Sheet decks inside a robot's body rest on small supports fixed to four square uprights, with one support per upright at each of two levels.

1. The upright's face is 30 mm wide. An M6 bolt passes right through it, 19 mm below the deck's underside.
2. The deck is 3 mm aluminium with a 6.6 mm hole, 19 mm out from the upright's face.
3. The deck must be screwed down from above, with no access below for a spanner.
4. The heavier deck and its equipment weigh about 9 kg. Allow three times that over door lips, shared by four supports.
5. 1,200 a year.

Nobody can hold a nut under the deck, so the support itself must carry the thread. That decides its thickness: 6.35 mm gives an M6 screw about six turns.

Stock aluminium angle, 31.75 x 31.75 x 6.35 mm, has this thickness in both legs and reaches past both holes at 19 mm. A 25 mm length stays within the 30 mm upright. Sawing, two drilled holes and one tap finish the part.

The leg under the deck is tapped M6. The leg on the upright has a 6.6 mm clearance hole for the through bolt. Strength is ample: 9 kg tripled is 66 N per support. On the 19 mm from screw to upright it bends the weakest section, 18.4 x 6.35 mm beside the bolt hole, to about 10 MPa.

The part in build123d (millimetres):

```python
"""Deck angle, drawn on its side: x runs down from the deck's underside, and z runs out from the upright's face. The leg that stands up here lies under the deck."""

import math
from build123d import *

CLEAR = {2: 2.4, 2.5: 2.9, 3: 3.4, 4: 4.5, 5: 5.5, 6: 6.6, 8: 9}
ANGLE = 31.75
ANGLE_T = 6.35
ANGLE_W = 25
ANGLE_HOLE = 19


def sin(a):
    return math.sin(math.radians(a))


def tan(a):
    return math.tan(math.radians(a))


def rod(d, z0, z1, at=(0, 0)):
    return Solid.make_cylinder(d / 2, z1 - z0, Plane(origin=(*at, z0)))


def drill(plane, points, d, depth):
    """Holes into the open part, from the plane inward."""
    add([plane.location * rod(d, -depth, 0, p) for p in points], mode=Mode.SUBTRACT)


def outline(points):
    """A face from corners (x, y) or (x, y, radius)."""
    edges, ends = [], []
    for a, b, c in zip(points[-1:] + points[:-1], points, points[1:] + points[:1]):
        r, a, b, c = b[2] if len(b) > 2 else 0, Vector(*a[:2]), Vector(*b[:2]), Vector(*c[:2])
        u, v = (a - b).normalized(), (c - b).normalized()
        half = u.get_angle(v) / 2
        ends.append((b + u * r / tan(half), b + v * r / tan(half)))
        edges.append([Edge.make_three_point_arc(ends[-1][0], b + (u + v).normalized() * (r / sin(half) - r), ends[-1][1])] if r else [])
    for k, (here, there) in enumerate(zip(ends, ends[1:] + ends[:1])):
        if (here[1] - there[0]).length > 1e-6:
            edges[k].append(Edge.make_line(here[1], there[0]))
    face = Face(Wire([e for some in edges for e in some]))
    return face if face.normal_at().Z > 0 else -face


INBOARD = Plane((0, 0, 0), (0, -1, 0), (-1, 0, 0))

with BuildPart() as angle:
    extrude(Plane.XZ * outline([(0, 0), (0, ANGLE), (ANGLE_T, ANGLE), (ANGLE_T, ANGLE_T), (ANGLE, ANGLE_T), (ANGLE, 0)]), ANGLE_W / 2, both=True)
    drill(Plane.XY.offset(ANGLE_T), [(ANGLE_HOLE, 0)], CLEAR[6], ANGLE_T)
    drill(INBOARD, [(0, ANGLE_HOLE)], 6, ANGLE_T)

result = angle.part
```
